A robot arm stands on the roof of a welded steel cabinet, near its front. One of these members on each side helps the roof pass the arm's tilting load to a corner post.

Measured sideways from the cabinet's centre line:
- a thick mounting pad under the roof ends at 120 mm;
- the post's top runs from 269 mm outward, and is 50 mm wide fore and aft; it is the open end of a tube with 3 mm walls;
- a removable rail begins at 310 mm and must stay clear.

The post's top lies 30 mm below the underside of the 10 mm roof plate.

When the arm's brake slips, 743 N m tilts the roof sideways. That puts about 1.3 kN up or down on each post. The cabinet is painted after welding. Make 50 a year.

The gap between post and roof is 30 mm, so a 30 mm high section fills it and can be welded to both. Rectangular tube, 40 x 30 x 3 mm in S235, needs only two saw cuts.

It is 189 mm long, from the pad's edge at 120 mm to 309 mm. The outer 40 mm lies over the post, and 1 mm remains to the rail. The post's top is open, and the 40 mm width doesn't reach both of its side walls. So the tube stands flush with the post's rear face, and is welded along that wall and across the inner one.

Between pad and post the roof spans 149 mm. There 1.3 kN bends it with 194 N m. If the tube took all of that alone, its section modulus of about 3,210 mm³ would see 60 MPa. The roof plate welded on top shares the load. A flat bar lying under the roof would leave the post's top unsupported, and a solid one 30 mm high would only add weight.

The model, in CadQuery:

```python
"""Pad beam. z = 0 is its end at the pad's edge, 120 mm from the cabinet's centre line, and z points outward; x runs fore and aft, and y up."""

import cadquery as cq

RAIL = 40
RAIL_Y = 330
BOX_WALL = 3
CROSS = (40, 30)
PAD = (180, 240, 20)

CROSS_Y = RAIL_Y - RAIL / 2 - 1


def make_box_tube(w, h, length):
    """Along z from 0."""
    tube = cq.Workplane("XY").rect(w, h).extrude(length).edges("|Z").fillet(BOX_WALL + 1)
    bore = (
        cq.Workplane("XY")
        .rect(w - 2 * BOX_WALL, h - 2 * BOX_WALL)
        .extrude(length)
        .edges("|Z")
        .fillet(1)
    )
    return tube.cut(bore)


result = make_box_tube(*CROSS, CROSS_Y - PAD[1] / 2)
```
